This part is the flat deck of a small laboratory jack; the same piece serves as base and as top, 60,000 a year. Measured from its centre, two steel angle rails lie on its inner face, one each side: uprights from 37.0 to 37.8 mm out, feet from 37 to 49 mm out, 98 mm long with 6 mm corner radii. Axle ends of 4.8 mm diameter reach 41.5 mm out, 10 mm in from the deck's outer face; one axle stays 37 mm from the centre toward the control end. Glass vessels up to 90 mm across stand on the outer face and bring 30 N, 45 N at proof load. The deck is splashed and wiped daily, must not exceed 110 mm either way, and has a budget of 75 g.

Vessels scrape the top and splashes follow, so a coating would not last: the plate is bare 304 stainless, blanked flat in one stroke. At 100 × 100 mm it covers the rails with 1 mm to spare, and its 7 mm corners are concentric with the rail feet's.

The sheet is 0.8 mm, which weighs 63 g; 1 mm would weigh 79 g. With 45 N along the middle line between uprights 74 mm apart, the stress is about 80 MPa, well below yield.

Each rail takes three spot welds, 45 mm from the centre-line. A straight 13 mm electrode there clears the upright by 0.7 mm. The weld at the control end lies 45 mm along from the centre, not nearer, so that the electrode just passes the fixed axle's end. The electrodes leave marks 3 mm wide and 0.15 mm deep, sunk below the face, so vessels still stand flat.

The model, in OpenSCAD:

```openscad
// Plate. Base and top, with the outer face at z = 0.

$fn = 96;

SIDES = [-1, 1];  // front and back
SHEET = 0.8;
PLATE = 100;
PLATE_R = 7;
WELD_FROM = -45;
WELD_PITCH = 43.5;
WELD_Y = 45;
WELD_X = [for (n = [0:2]) WELD_FROM + n * WELD_PITCH];
MARK_D = 3;
MARK_DEPTH = 0.15;  // left by the electrodes on the outer faces; the sheets are stamped flat and lie flat on each other
eps = 0.01;

module marks() {
    for (x = WELD_X, side = SIDES)
        translate([x, side * WELD_Y, -eps])
            cylinder(d = MARK_D, h = MARK_DEPTH + eps);
}

module plate() {
    difference() {
        linear_extrude(SHEET)
            offset(r = PLATE_R)
                square(PLATE - 2 * PLATE_R, center = true);
        marks();
    }
}

plate();
```
